The owner of a robotic mower turns a knob to set the cutting height, and this upright screw turns that into 40 mm of travel. The whole range must take less than one turn, so that a pointer can show it, with nine click positions. Heights are from the plate on which the screw stands. A stub there is 17.4 mm across and 6.3 high, and beside it a spring leaf 6.5 mm tall presses on the screw's foot. A half nut, 24 mm long, engages from one side; its lower end travels between 9.4 and 49.4 mm. The lid's underside is at 78.9 mm, with a 16.4 mm hole. A 16 × 2 O-ring seals the shaft at 87.5 mm, and the knob, from 92.4 to 116.4 mm, takes the shaft's end up to 113.4 mm, with an 11.5 × 1.5 O-ring of its own at 98.4 mm. A neighbouring housing leaves a radius of 12.4 mm. The cutter hangs on the screw with 9 N, and a hand may turn on past either end with 2 N m. 30,000 a year.

A lead of 45 mm gives 40 mm in 320°. One ridge does it, 23 mm over its crest on an 18 mm core. Acetal slides on the nut without grease.

Such a lead runs back under load: 9 × 45 / 2π = 64 N mm. So the foot has nine notches, 0.9 mm deep at their rounded bottoms and 40° apart, for the leaf, one for each 5 mm.

Past the ends, 2 N m becomes a thrust of up to 2 × 2π / 0.045 = 280 N. Two collars, 64 mm apart, stop the 24 mm nut, so that thrust stays between nut and screw and never reaches lid or plate. A shoulder 1 mm below the lid leaves end play, so the screw turns freely.

Four slides form the ridge, but the 16 mm journal comes from one undivided cavity, so no seam crosses the O-ring. The stem above has a single flat, and the knob fits only one way. A stepped bore keeps the walls even and takes the stub.

The part in build123d (millimetres):

```python
"""Height screw. z is up from the lawn; the plate on which the screw stands is at z = GUIDE_Z + PLATE = 120.6. The nut runs between two collars, so a hand that turns on past the end puts no end thrust on lid or plate. The cutter's weight keeps the screw down on the plate."""

import math
from build123d import *

ADD, CUT, KEEP = Mode.ADD, Mode.SUBTRACT, Mode.INTERSECT
PLATE = 3
CASE_WALL = 3.5
HUMP_Z = 203
CUT_TRAVEL = 40
CUP_Z = (76.5, 194)
GUIDE_Z = 117.6
KNOB_Z = (213, 237)
THREAD_R, THREAD_DEPTH, THREAD_LEAD, THREAD_Z, RIDGE_WIDTH, COLLAR_R = 11.5, 2.5, 45, (128, CUP_Z[1]), (2.5, 7), 12.2  # the whole travel takes less than a turn
NUT_LENGTH = 24
JOURNAL_D = 16
STEM_D = 12
STEM_FLAT = 4.5
STEM_TOP = 234
KNOB_MOUTH_Z, KNOB_LEAD_IN, KNOB_GLAND, SCREW_END_PLAY = KNOB_Z[0] + 3, (2, 18), 2, 1  # the lead-in (length, angle) is wider at its mouth than the O-ring
KNOB_RING_Z = KNOB_MOUTH_Z + KNOB_LEAD_IN[0]
CLICKS = 9
CLICK_DEPTH = 1.1


def outline(points):
    """A closed wire through corners (u, v), or (u, v, radius) where they are rounded."""
    corners, arcs = [Vector(p[0], p[1]) for p in points], []
    for i, p in enumerate(corners):
        a, b = (corners[i - 1] - p).normalized(), (corners[(i + 1) % len(corners)] - p).normalized()
        radius, half = points[i][2] if len(points[i]) > 2 else 0, math.radians(a.get_angle(b)) / 2
        back = radius / math.tan(half)
        arcs.append((p + a * back, p + (a + b).normalized() * (radius / math.sin(half) - radius), p + b * back) if radius else (p,))
    edges = []
    for arc, after in zip(arcs, arcs[1:] + arcs[:1]):
        edges += [Edge.make_three_point_arc(*arc)] if len(arc) > 1 else []
        edges.append(Edge.make_line(arc[-1], after[0]))
    return Wire(edges)


def grown(points, by):
    """The corners of an anticlockwise outline, moved outward; the radii follow."""
    out = []
    for before, p, after in zip(points[-1:] + points[:-1], points, points[1:] + points[:1]):
        a, b = Vector(p[0] - before[0], p[1] - before[1]).normalized(), Vector(after[0] - p[0], after[1] - p[1]).normalized()
        shift = Vector(a.Y + b.Y, -a.X - b.X) * (by / (1 + a.dot(b)))
        out.append((p[0] + shift.X, p[1] + shift.Y, *(max(r + math.copysign(1, a.cross(b).Z) * by, 0.3) for r in p[2:])))
    return out


def sketch(points, level=0.0, grow=0.0, on=Plane.XY):
    return Face(outline(grown(points, grow) if grow else points)).moved(on.offset(level).location)


def profile(*points):
    """A sketch of (r, z) corners, to revolve about z."""
    return sketch(list(points), on=Plane.XZ)


def block(points, z0, z1, draft=1.0, grow=0.0, mode=ADD, on=Plane.XY):
    """An outline drawn from z0 to z1, narrowing by its draft on the way."""
    return loft([sketch(points, z0, grow, on), sketch(points, z1, grow - abs(z1 - z0) * math.tan(math.radians(draft)), on)], ruled=True, mode=mode)


def pegs(spots, d, root, tip, draft=1.0, on=Plane.XY):
    """Round bosses or core pins from root to tip, d across at the tip."""
    radius = d / 2 + abs(tip - root) * math.tan(math.radians(draft))
    planes = [Plane(on.from_local_coords((x, y, root)), on.x_dir, on.z_dir * math.copysign(1, tip - root)) for x, y in spots]
    return [Solid.make_cone(radius, d / 2, abs(tip - root), p) if draft else Solid.make_cylinder(d / 2, abs(tip - root), p) for p in planes]


AXIS = [(0, 0)]


def stem(grow=0.0):
    """The height screw's tapered end: round under the knob's O-ring, with one flat above it, so that the pointer goes on one way only."""
    low, r, flat = KNOB_RING_Z, STEM_D / 2 + grow, STEM_FLAT + grow
    start = low + KNOB_GLAND + 3 * grow
    beyond = Solid.extrude(sketch([(flat + 0.2, start), (10, start), (10, STEM_TOP), (flat, STEM_TOP)], -10, on=Plane.XZ), (0, -20, 0))
    return turned((0, low), (r + 0.04, low), (r - 0.3, STEM_TOP, 0.8 - 2 * grow), (0, STEM_TOP)).cut(beyond)


NUT_Z = CUP_Z[1] - NUT_LENGTH / 2


def thread_turn(k, play=0.0):
    """One turn of the height screw's ridge, of which turn 0 passes through the nut; with play, the groove that it runs in."""
    root, (narrow, wide), z = THREAD_R - THREAD_DEPTH - 0.8, RIDGE_WIDTH, NUT_Z + (k - 0.75) * THREAD_LEAD
    flank = (wide - narrow) / 2 / THREAD_DEPTH
    inner, outer = wide / 2 + 0.8 * flank + play, narrow / 2 + play * (1 - flank)
    section = profile((root, z - inner), (THREAD_R + play, z - outer), (THREAD_R + play, z + outer), (root, z + inner))
    return Solid.sweep(section, Wire([Edge.make_helix(THREAD_LEAD, THREAD_LEAD, THREAD_R, (0, 0, z))]), is_frenet=True)


def screw_bore():
    foot, high = GUIDE_Z + PLATE, THREAD_Z[1]
    return turned((0, foot), (9.4, foot), (9, foot + 0.5), (8.9, foot + 6.8), (7, foot + 7), (6.3, high + 2), (5, high + 6), (4.8, KNOB_RING_Z - 3), (2.6, KNOB_RING_Z), (2.4, STEM_TOP - 2.5), (0, STEM_TOP - 2.5))


def turned(*points):
    with BuildPart() as part:
        revolve(profile(*points), Axis.Z)
    return part.part


(low, high), foot, journal, shoulder = THREAD_Z, GUIDE_Z + PLATE, JOURNAL_D / 2, HUMP_Z - CASE_WALL - SCREW_END_PLAY
stop_z, notch = high - NUT_LENGTH - CUT_TRAVEL, COLLAR_R - CLICK_DEPTH
with BuildPart() as thread:
    add(pegs(AXIS, 2 * (THREAD_R - THREAD_DEPTH), low - 40, high + 50, 0)[0].rotate(Axis.Z, 40))
    for k in (-1, 0, 1):
        add(thread_turn(k))
    add(pegs(AXIS, 30, low + 1, high + 1, 0), mode=KEEP)
with BuildPart() as screw:
    revolve(profile((0, foot), (COLLAR_R - 1.5, foot), (COLLAR_R - 0.06, foot + 1.5), (COLLAR_R, low), (COLLAR_R, stop_z - 0.05), (THREAD_R + 0.2, stop_z), (0, stop_z)), Axis.Z)
    for k in range(CLICKS):
        block([(0, notch, 0.4), (3, notch + 3), (-3, notch + 3)], low, foot, -0.6, mode=CUT, on=Plane.XY.rotated((0, 0, k * 360 / CLICKS)))
    add(thread.part)
    revolve(profile((0, high), (THREAD_R + 0.2, high), (COLLAR_R, high + 0.05), (COLLAR_R, high + 2.4), (10, high + 2.8), (9.95, shoulder - 0.1), (journal + 0.08, shoulder),
                    (journal - 0.06, KNOB_Z[0] + 1.5), (journal - 1.1, KNOB_RING_Z), (0, KNOB_RING_Z)), Axis.Z)
    add(stem())
    add(screw_bore(), mode=CUT)

result = screw.part
```
